A pool cleaner drives and steers on two of these endless tracks, 40,000 a year, over wet tiles in chlorinated water and sun. Each runs on a driven front wheel of 65.1 mm radius with 32 teeth and a free rear wheel of 32.5 mm with 16, on fixed axles 312 mm apart with no tensioner, and the ground lies 6.5 mm outside those radii. Measured from the track's inner edge, both wheels have teeth 4.3 mm deep from 4 to 36.5 mm, split by a full-height guide ring from 19.6 to 22.4, while a cover's rim lies 0.5 mm inside the wheels' radius from 38 mm outward. The front wheel pulls with 53 N, at peak 90 N; an endless polyester tape, 41 x 0.6 mm, dipped to bond with rubber, which takes 100 N at 1% stretch, can be had in any length.

Rubber alone would stretch under the pull, so EPDM is pressed round the tape, which sets the length. The path over the wheels is about 943 mm. The track is moulded 4 mm shorter, and the 0.4% stretch gives about 40 N without a tensioner. Driving forward, the pull takes at least half of itself off the run that leaves the front wheel: 27 N of the 53 N, and 45 N at the 90 N peak, which is more than the 40 N. The track goes loose there at peak load, so jumping has to be tested.

The band is 3 mm thick and 42 wide, and lugs of 3.5 mm reach the ground. Inside stand 72 cogs, 4 mm high. Stretched, their pitch is 13.1 mm, the same as the front wheel's 32 teeth at the band's middle.

The cogs alternate between two rows with a 3.6 mm gap, in which the 2.8 mm guide ring runs and keeps the track from walking off. The outer row ends at 36 mm, clear of the cover. There are 36 lugs, one over every second cog, tapering from about 9 mm to 4.

CAD program (CadQuery, mm):

```python
"""Track."""

import math
import cadquery as cq


def sin(angle):
    return math.sin(math.radians(angle))


def cos(angle):
    return math.cos(math.radians(angle))


def polar(centre, radius, angle):
    return centre[0] + radius * cos(angle), centre[1] + radius * sin(angle)


WHEELBASE, SLOPE = 312, 12
IDLER = (39, 39)
LUGS, LUG_HEIGHT, LUG_BASE = 36, 3.5, 9
LUG_TIP, FIRST_LUG = 4, -2.5
BAND = 3
TRACK_WIDTH = 42
TRACK_STRETCH, CORD_WIDTH, CORD_THICK = 2, 41, 0.6  # its ends are moulded so much closer than the axles
COG_HEIGHT, COG_BASE, COG_TIP = 4, 6.8, 4.4
COG_INSET, COG_GAP = 6, 3.6

MOULDED_BASE = WHEELBASE - TRACK_STRETCH
MOULDED_REAR = polar(IDLER, TRACK_STRETCH / 2, SLOPE / 2)
MOULDED_ENDS = (MOULDED_REAR, polar(MOULDED_REAR, MOULDED_BASE, SLOPE / 2))
PITCH_RS = [z - LUG_HEIGHT - BAND / 2 for _, z in MOULDED_ENDS]
RUN = MOULDED_BASE * cos(SLOPE / 2)
WRAPS = (PITCH_RS[0] * math.radians(180 - SLOPE), PITCH_RS[1] * math.radians(180 + SLOPE))
TRACK_LENGTH = 2 * RUN + sum(WRAPS)
COG_PITCH = TRACK_LENGTH / LUGS / 2


def along_track(distance):
    """The place on the band's middle line, and the way outward, at a distance forward from under the idler."""
    d, (rear, front) = distance % TRACK_LENGTH, MOULDED_ENDS
    if d < RUN:
        return (rear[0] + d, rear[1] - PITCH_RS[0]), -90
    if (d := d - RUN) < WRAPS[1]:
        angle = math.degrees(d / PITCH_RS[1]) - 90
        return polar(front, PITCH_RS[1], angle), angle
    if (d := d - WRAPS[1]) < RUN:
        return polar(polar(front, PITCH_RS[1], 90 + SLOPE), d, 180 + SLOPE), 90 + SLOPE
    angle = 90 + SLOPE + math.degrees((d - RUN) / PITCH_RS[0])
    return polar(rear, PITCH_RS[0], angle), angle


COGS = [
    cq.Location((*at, 0), (0, 0, angle))
    for at, angle in (along_track(FIRST_LUG + k * COG_PITCH) for k in range(2 * LUGS))
]
COG_ROWS = ((COG_INSET, (TRACK_WIDTH - COG_GAP) / 2), ((TRACK_WIDTH + COG_GAP) / 2, TRACK_WIDTH - COG_INSET))


def teardrop(inset, width):
    r0, r1, a = PITCH_RS[0] - inset, PITCH_RS[1] - inset, 90 + SLOPE / 2
    tail = [polar((0, 0), r0, t) for t in (a, 180, -a)]
    nose = [polar((MOULDED_BASE, 0), r1, t) for t in (-a, 0, a)]
    return (
        cq.Workplane("XY", origin=(*MOULDED_REAR, 0))
        .transformed(rotate=(0, 0, SLOPE / 2))
        .moveTo(*tail[0])
        .threePointArc(tail[1], tail[2])
        .lineTo(*nose[0])
        .threePointArc(nose[1], nose[2])
        .close()
        .extrude(width)
    )


def track_loop(thick, width):
    """A layer about the band's middle line, from one edge."""
    return teardrop(-thick / 2, width).cut(teardrop(thick / 2, width))


def along(places, body):
    """Copies of the body at places on the track."""
    shape = body.val()
    return cq.Workplane("XY").pushPoints(places).eachpoint(lambda place: shape.moved(place))


out = BAND / 2
lug = (
    cq.Workplane("XY")
    .polyline([
        (0, -LUG_BASE / 2 - 1),
        (out + LUG_HEIGHT, -LUG_TIP / 2),
        (out + LUG_HEIGHT, LUG_TIP / 2),
        (0, LUG_BASE / 2 + 1),
    ])
    .close()
    .extrude(TRACK_WIDTH)
    .edges("|Z and >X")
    .fillet(0.8)
)
track = track_loop(BAND, TRACK_WIDTH).union(along(COGS[::2], lug))

# Two staggered rows of cogs, between which the wheels' guide rings run
for k, (start, end) in enumerate(COG_ROWS):
    cog = (
        cq.Workplane("XY", origin=(0, 0, start))
        .polyline([
            (0, COG_BASE / 2 + 0.4),
            (-out - COG_HEIGHT, COG_TIP / 2),
            (-out - COG_HEIGHT, -COG_TIP / 2),
            (0, -COG_BASE / 2 - 0.4),
        ])
        .close()
        .extrude(end - start)
    )
    track = track.union(along(COGS[k::2], cog))

result = track.cut(track_loop(CORD_THICK, CORD_WIDTH))
```
